A robot's cables and hoses, a bundle 23 mm across, leave its fixed base upwards and need a rigid standpipe up to a flexible conduit. Taking the top of the base's 5 mm mounting plate as zero, the plate has a 36.4 mm hole with an M36 x 1.5 locknut, 6 mm thick, beneath it; the conduit's fitting has an M36 x 1.5 internal thread 17 mm deep, and its lower face must sit at 111 mm. The fitting reaches up to 147 mm, where someone may grab it with 200 N sideways. It is used indoors, in plain view, and 300 are needed a year.

Both neighbours have M36 x 1.5 threads, so the pipe is a steel tube with the same 15 mm thread at each end. The lower one passes the plate and the nut, 11 mm together, with 4 mm to spare.

Between the threads the tube is 40 mm across and 111 mm long. Its two shoulders seat on the plate and under the fitting, so the height needs no adjusting. The 30 mm bore leaves 3.5 mm round the bundle, and its ends are chamfered to spare the cables.

A relief 3 mm wide and 33.6 mm across lets each thread finish before its shoulder. That is the weakest section: 200 N × 147 mm on 1,360 mm³ gives 22 MPa, which S235 carries easily.

Only the ends of a sawn tube are turned. Nickel plating, 8 µm, keeps the visible steel from rusting.

CAD program (build123d, mm):

```python
"""Conduit pipe."""

from build123d import *

CUT = Mode.SUBTRACT
LEAD_IN = 0.5
PIPE_PLATE = (64, 88, 5)
PAD_Z = 227
WAY_D = 30
CONDUIT_THREAD = 36
PIPE_D, PIPE_Z0, PIPE_Z1, PIPE_THREAD_H, RELIEF = 40, PAD_Z + PIPE_PLATE[2], 343, 15, (33.6, 3)


def turned(profile, x=0, mode=Mode.ADD):
    """Revolves points (r, z), or (r, z, corner radius), about the upright at x."""
    with BuildSketch() as s:
        Polygon(*[p[:2] for p in profile], align=None)
        for r, z, radius in (p for p in profile if len(p) == 3):
            fillet(s.vertices().sort_by_distance((r, z, 0))[0], radius)
    revolve(Pos(x, 0, 0) * Rot(90, 0, 0) * s.sketch, Axis((x, 0, 0), (0, 0, 1)), mode=mode)


def lathed(outside, inside):
    """A turned piece from its outer and inner profile, both from the low end up."""
    turned(outside + inside[::-1])


def groove(root, z0, z1, d):
    turned([(root / 2, z0), (d / 2 + 1, z0), (d / 2 + 1, z1), (root / 2, z1)], mode=CUT)


def pipe_profile():
    r, thread, length = PIPE_D / 2, CONDUIT_THREAD / 2, PIPE_Z1 - PIPE_Z0
    low, high = -PIPE_THREAD_H, length + PIPE_THREAD_H
    outside = [(thread - 1, low), (thread, low + 1), (thread, 0), (r, 0), (r, length), (thread, length), (thread, high - 1), (thread - 1, high)]
    return outside, [(WAY_D / 2 + LEAD_IN, low), (WAY_D / 2, low + LEAD_IN), (WAY_D / 2, high - LEAD_IN), (WAY_D / 2 + LEAD_IN, high)]


with BuildPart() as p:
    lathed(*pipe_profile())
    groove(RELIEF[0], -RELIEF[1], 0, CONDUIT_THREAD)
    groove(RELIEF[0], PIPE_Z1 - PIPE_Z0, PIPE_Z1 - PIPE_Z0 + RELIEF[1], CONDUIT_THREAD)

result = p.part
```
